- Holds the left end of a chiller's condenser coil, carries it on the floor pan, and closes that side of the air duct between coil and fan.
- Datum: x rearward from the cabinet's front, y leftward from its centre, z from the floor.
- The fins end at y 189 and fill x 4 to 108, z 91 to 497.
- 80 copper tubes pass through, in five rows from x 12, 22 apart. Each row has 16 tubes at a pitch of 25.4, the lowest at z 110 in rows 1, 3 and 5 and at z 97.4 in rows 2 and 4. They slide in at 9.52 and are then expanded to 9.85.
- Two M4 standoffs on the pan, tops at z 86, at y 202, x 115 and 163.
- The pan's top is at z 80. Four castor nuts, 11 across, stand on it at x 23 and 77, y 188 and 212, and their bolts end at z 85.5.
- The fan's plate has its front face at x 198.5, with screw holes for M4 at y 180, z 120, 250 and 456. Its roof is at z 499.
- A pipe clip's post is screwed on at x 178, z 365.
- Coil and fan weigh about 16 kg, shared with the right end and the fan plate's own foot.
- Dry, warm air. 1,500 a year.

One sheet can be tube support, foot and duct wall, so I cut and fold this plate from 1.5 mm galvanised steel. The zinc is already on the sheet, and in dry air the cut edges need no more.

The 80 holes are 9.8. The tubes slide in with 0.28 of play, and expansion to 9.85 then presses them tight. Between neighbouring holes 25.4 − 9.8 = 15.6 of metal remains.

The plate runs on 90 behind the fins to the fan's plate. This closes the side of the fan's chamber down to the foot, so the fan draws through the coil and not round its end. A bare foot would leave 86 − 80 = 6 open above the pan along its whole length, and the fan would draw cabinet air in there. So I stick a strip of closed-cell foam underneath, 12 wide and 8 thick, which the screws squeeze to 6. It lies at y 194 to 206, between the castor nuts, and is cut out round the two standoffs. Only the corner at the fan's plate, where the foot stops 3.5 short, stays open. At the fan's plate the sheet turns inward in a lip of about 18, with three drawn M4 collars. Sheet and collar together give 2.8 of thread, four turns, and no loose nut has to be held inside the duct.

At the bottom a foot turns outward by 22, where a screwdriver reaches its two screws from above. Foot and lip stop short of their common corner, so each bend folds freely. One more hole, of 4.5, takes the clip's post.

The model, in FreeCAD:

```python
"""Left end plate."""

import math
import FreeCAD as App
import Part
from FreeCAD import Vector

UP, FORE, AFT, LEFT, RIGHT = Vector(0, 0, 1), Vector(-1, 0, 0), Vector(1, 0, 0), Vector(0, 1, 0), Vector(0, -1, 0)
PAN_T = 2
FLOOR = 80
PAN_UNDER = FLOOR - PAN_T
COLLAR_H = 1.3
TUBE_PITCH = 25.4
ROW_PITCH = TUBE_PITCH * math.cos(math.radians(30))
COIL_X = 4
COIL_Z = 91
COIL_HALF = 189
FIN_EDGE = 8
FIN_HOLE = 9.8
SHROUD_X, SHROUD_TOP, SHROUD_T, SHROUD_LIP, SHROUD_FOOT = 200, 499, 1.5, 17, 22
COIL_STANDOFF = (7.1, 8)  # diameter and length
COIL_SOLE = PAN_UNDER + COIL_STANDOFF[1]
SHROUD_FEET = [(x, 202) for x in (115, 163)]
SHROUD_SCREWS = [(180, z) for z in (120, 250, 456)]
LOOP_Z = (125, 383)
HANGER_ARM = 18


def rounds(spots, d, depth, way):
    """Cylinders that start at the spots and point that way."""
    return [Part.makeCylinder(d / 2, depth, spot, way) for spot in spots]


def folded(corner, u, a, v, b, t, depth):
    """Sheet of thickness t with legs a along u and b along v from its outer corner, and a bend of inside radius t."""
    centre = corner + (u + v) * (2 * t)
    middle = (u + v) * (-math.sqrt(0.5))
    p = [corner + u * a, centre - v * (2 * t), centre - u * (2 * t), corner + v * b,
         corner + v * b + u * t, centre - v * t, centre - u * t, corner + u * a + v * t]
    # the outer bend runs from the u leg to the v leg, the inner bend back again
    section = Part.Wire([
        Part.LineSegment(p[0], p[2 - 0] if False else corner + u * (2 * t)).toShape(),
        Part.Arc(corner + u * (2 * t), centre + middle * (2 * t), corner + v * (2 * t)).toShape(),
        Part.LineSegment(corner + v * (2 * t), p[3]).toShape(),
        Part.LineSegment(p[3], p[4]).toShape(),
        Part.LineSegment(p[4], corner + v * (2 * t) + u * t).toShape(),
        Part.Arc(corner + v * (2 * t) + u * t, centre + middle * t, corner + u * (2 * t) + v * t).toShape(),
        Part.LineSegment(corner + u * (2 * t) + v * t, p[7]).toShape(),
        Part.LineSegment(p[7], p[0]).toShape(),
    ])
    return Part.Face(section).extrude(depth)


def tube_at(row, k, y=0):
    return Vector(COIL_X + FIN_EDGE + row * ROW_PITCH, y, COIL_Z + (k + 0.75 - row % 2 / 2) * TUBE_PITCH)


TUBES = [(row, k) for row in range(5) for k in range(16)]


def coil_end_plate():
    outer, rear, relief = COIL_HALF + SHROUD_T, SHROUD_X - SHROUD_T, 2 * SHROUD_T + 0.5
    plate = folded(Vector(rear, outer, COIL_SOLE + relief), RIGHT, SHROUD_LIP + SHROUD_T, FORE, rear - COIL_X,
                   SHROUD_T, UP * (SHROUD_TOP - COIL_SOLE - relief))
    plate = plate.cut(Part.makeBox(relief, outer, relief, Vector(rear - relief, 0, SHROUD_TOP - relief)))
    # A foam strip, 12 x 8, is stuck under the foot and seals it to the pan
    foot = folded(Vector(COIL_X, COIL_HALF, COIL_SOLE), UP, 10, LEFT, SHROUD_FOOT,
                  SHROUD_T, AFT * (rear - relief - COIL_X))
    plate = plate.fuse(foot).removeSplitter()
    plate = plate.cut(rounds([tube_at(*tube, outer) for tube in TUBES], FIN_HOLE, SHROUD_T, RIGHT))
    plate = plate.cut(rounds([Vector(x, y, COIL_SOLE) for x, y in SHROUD_FEET], 4.5, SHROUD_T, UP))
    # Drawn and tapped collars
    screws = [Vector(rear, y, z) for y, z in SHROUD_SCREWS]
    plate = plate.fuse(rounds(screws, 4 + SHROUD_T, SHROUD_T + COLLAR_H, FORE)).removeSplitter()
    return plate.cut(rounds(screws, 4, SHROUD_T + COLLAR_H, FORE))


LINE_POST_AT = Vector(178, COIL_HALF + SHROUD_T, LOOP_Z[1] - HANGER_ARM)

plate = coil_end_plate()
plate = plate.cut(Part.makeCylinder(2.25, SHROUD_T, LINE_POST_AT, RIGHT))

result = plate.removeSplitter()
Part.show(result)
```
